A long zoom lens would sag and shake if only its camera were clamped, so it needs a support near the front. This is for a camera that flies on ropes.

The lens barrel is 84 mm across, and its axis runs 67 mm above the flat plate on which the support stands. Two M4 screws come up through that plate, 28 mm apart and square to the lens. The plate is 50 mm wide there. A self-adhesive rubber strip, 10 mm wide and 2 mm thick, goes between support and barrel, and should be squeezed slightly.

Crews lift the camera in and out from above without tools. In a jolt the support bears 88 N downward. We make ten a year.

Lifting the camera out from above rules out a closed ring, so the rest is an open saddle. It is a 6061 block, 44 mm wide and 10 mm thick, the width of the rubber strip.

The hollow is bored to 87.4 mm. With 2 mm of rubber on it, a barrel of 84 mm squeezes the strip by 0.3 mm, which takes up play without pushing the lens off its axis. The saddle holds about 60° of the barrel, enough to centre it.

Strength doesn't matter here: 88 N on 440 mm² is 0.2 MPa. The block is solid because it needs depth for the two M4 threads. They run 9.5 mm up from the foot, where the block is about 25 mm high. Boring and outline are cut in one setting, so the lens height is true to the foot.

The model, in build123d:

```python
"""Lens rest. Lens axis along z, foot toward -y."""

from build123d import *

PITCH = {2: 0.4, 3: 0.5, 4: 0.7, 5: 0.8, 6: 1.0, 8: 1.25, 12: 1.75}
lens_height = 67
rest_t = 10
rest_w = 44
rest_pad = 2
lens_d = 84
DOWN = (Align.CENTER, Align.CENTER, Align.MAX)
CENTRE = [(0, 0)]


def top(z):
    """A face that looks up, at height z."""
    return Plane.XY.offset(z)


def outline(points, plane=Plane.XY):
    """A polygon; a third number rounds that corner."""
    with BuildSketch() as sketch:
        Polygon(*[p[:2] for p in points], align=None)
        for x, y, r in [p for p in points if len(p) == 3]:
            fillet(sketch.vertices().sort_by_distance((x, y, 0))[0], r)
    return plane * sketch.sketch


def both_sides(points):
    """The outline whose right half is given from bottom to top."""
    return [*points, *[(-p[0], *p[1:]) for p in points[::-1] if p[0]]]


def prism(points, z0, z1, mode=Mode.ADD):
    extrude(outline(points, top(z0)), z1 - z0, dir=(0, 0, 1), mode=mode)


def bore(face, spots, d, depth, mouth=0):
    """Round holes; mouth chamfers them."""
    with Locations(face), Locations(*spots):
        Cylinder(d / 2, depth, align=DOWN, mode=Mode.SUBTRACT)
        if mouth:
            Cone(d / 2, d / 2 + mouth, mouth, align=DOWN, mode=Mode.SUBTRACT)


def tap(face, spots, m, depth):
    """Blind threads, drilled three pitches deeper."""
    bore(face, spots, m, depth)
    bore(face, spots, m - PITCH[m], depth + 3 * PITCH[m])


with BuildPart() as part:
    prism(both_sides([(rest_w / 2, -lens_height), (rest_w / 2, -lens_d / 2 + 5)]), -rest_t / 2, rest_t / 2)
    bore(top(rest_t / 2), CENTRE, lens_d + 2 * rest_pad - 0.6, rest_t)
    tap(Plane.XZ.offset(lens_height), [(14, 0), (-14, 0)], 4, 9.5)

result = part.part
```
